A flat aluminium plate, 110 × 183 mm with 8 mm corners and only 3 mm thick, closes the back of a robot's base. It carries the cable sockets and comes off for service. The joint under it must pass IP67.

With the plate's centre as datum, twelve M4 screws hold it: at x = ±49.5 mm with y = -80.5, -40.5, -0.5, 39.5 and 79.5, and at x = 0 with y = -85.5 and 85.5. The opening behind it is about 86 × 159 mm, which leaves a land 12 mm wide all round. Screw torque is limited by threads in cast aluminium, and the thin plate must not dish. Expect hose water with some grit and a little grease. Design the seal for this joint; we need 400 a year.

Modest screws and a thin plate call for a seal that needs little force. A sheet over the whole land would cover some 6,200 mm², too much for twelve M4 to squeeze evenly.

So the gasket is a band 4 mm wide, cut from 1 mm nitrile, which stands water and grease. With its eyes it covers about 2,400 mm², so the same screws press it more than twice as hard. It is meant to be clamped to 0.8 mm.

The band's middle runs 5.5 mm inside the plate's edge, on the line of the side screws and within 0.5 mm of the end ones. Screw force and rubber force then oppose each other directly, and the plate isn't bent over an edge. Round each screw the band swells to an eye of 5 mm radius with a 4.5 mm hole, so water can't creep in along the threads. The screws also locate it during fitting.

The model, in OpenSCAD:

```openscad
// Connector gasket. It lies on z = 0, and y counts up from the bottom of the robot's base: the plate's centre is at x = 0, y = 100.5.

$fn = 96;

CORE_RADIUS = 3;
GASKET = 1;
// on a wide land a gasket is a narrow band, which its screws can squeeze, with an eye of this radius round each hole
GASKET_BAND = 4;
GASKET_EYE = 5;
CLEARANCE = 4.5;  // M4
BOX_RIM = 11;
UNDERSIDE = 8;
REAR_PLATE = [-55, 55, UNDERSIDE + 1, 192, 8];  // x0, x1, y0, y1, corner radius
REAR_SCREWS = [
    for (x = [49.5, -49.5], y = [20 : 40 : 180]) [x, y],
    [0, 186],
    [0, 15]
];

// A box with round corners that is set in by inset.
module outline(box, inset = 0, least = CORE_RADIUS) {
    r = max(box[4] - inset, min(least, box[4]));
    translate([box[0] + inset + r, box[2] + inset + r])
        offset(r = r)
            square([
                box[1] - box[0] - 2 * (inset + r),
                box[3] - box[2] - 2 * (inset + r)
            ]);
}

module at_screws() {
    for (p = REAR_SCREWS)
        translate(p)
            children();
}

module gasket() {
    linear_extrude(height = GASKET)
        difference() {
            union() {
                difference() {
                    outline(REAR_PLATE, (BOX_RIM - GASKET_BAND) / 2);
                    outline(REAR_PLATE, (BOX_RIM + GASKET_BAND) / 2);
                }
                at_screws() circle(r = GASKET_EYE);
            }
            at_screws() circle(d = CLEARANCE);
        }
}

gasket();
```
